We need the piece that ties the two upright cheeks of a rock breaker's turret together at the front. Take the slewing axis and the turntable's top as datum.

- The cheeks are S355 plates with inner faces 410 mm apart, standing on the turntable.
- The piece stands with its rear face 250 mm ahead of the axis. A similar tie stands 430 mm behind it.
- Slewing racks the cheeks with up to 32 kN m about the vertical axis; the two ties share this as a couple.
- The lift cylinders' pins pass the cheeks 150 mm above the turntable.
- The lowered boom comes down to 430 mm above the turntable here.
- Rain collects on the turntable behind the piece, round a rotary union, and must run out forward.

Outdoors, 40 a year.

The couple puts 32 / 0.43 = 74 kN of sideways shear into each tie. A flat plate between the cheeks carries that in its own plane, so I cut one from 20 mm S355 and weld it to both cheeks and the turntable.

It fills the full 410 mm. Its height of 310 mm takes it well past the level of the lift pins, and still leaves 120 mm under the lowered boom.

Water gets out through a half-round notch of 30 mm radius in the middle of the foot. It is cut with the outline, so it costs no extra operation, and it leaves 175 mm of foot on each side for the seam. Shear over what remains is 74,000 / (350 × 20) = 11 MPa. The plate needs no bends and no machining.

CAD program (CadQuery, mm):

```python
"""Front web, drawn lying on its rear face: x runs across the turret from its middle, y up from the turntable's top, and z forward from 250 ahead of the slewing axis."""

import cadquery as cq

CHEEK_Y = 205
WEB_T = 20
FRONT_WEB = (250, 310)
WEB_DRAIN = 60  # a half-round notch in the front web's foot lets water out from round the union

height = FRONT_WEB[1]

result = (
    cq.Workplane("XY")
    .box(2 * CHEEK_Y, height, WEB_T, centered=(True, False, False))
    .cut(cq.Workplane("XY").circle(WEB_DRAIN / 2).extrude(WEB_T))
)
```
